A loader's coupler, 1,143 mm wide, lifts its bucket by hooking under this piece at the top of the bucket's back. The seat must lie at 45° to the bearing face, which stands 10 mm off the back wall, and cross it 516 mm up the wall from the ground; the wall is flat up to 542 mm, and guides on either side stand 1,155 mm apart. The bearing face belongs to two 10 mm plates on the wall, which at the top reach from 372 mm off the middle out to the guides and are welded to this piece there. At breakout two coupler pads, each 200 mm wide and centred about 475 mm from the middle, press square on the seat with 39 kN apiece, about 14 mm along it from the bearing face, and 1,500 buckets are built a year.

The seat is a plain slope, so a straight flat bar set at 45° is enough. It is S355, 50 × 12 mm, sawn to 1,155 mm to fit between the guides.

Thickness comes from bending where the bar leaves the bearing face: 39,000 × 14 / (200 × 12² / 6) = 114 MPa, well under the yield of 355. This counts on the full pad width; a coupler that touches at one point would load it far harder.

Of the 50 mm, 14 lie between wall and bearing face, and 36 are left as the hook. The square edge at the wall needs no machining, since at 45° it leaves an open groove for the weld. The groove reaches about 535 mm up, still on the flat part of the wall.

CAD program (FreeCAD, mm):

```python
"""Top lip. Hooks over the ISO 24410 coupler; its square edge leaves a groove for the weld to the back wall.

Drawn lying flat, not at its 45° on the bucket: the edge at x = 0 meets the wall, and the face at z = 0 is the seat.
"""

import FreeCAD as App
import Part
from FreeCAD import Vector

GUIDE_GAP = 1155  # the ISO 24410 coupler's 1143, and on each side a 4 mm fillet weld and 2 of play
LIP_W, LIP_T = 50, 12

result = Part.makeBox(LIP_W, GUIDE_GAP, LIP_T, Vector(-LIP_W, -GUIDE_GAP / 2, 0))
Part.show(result)
```
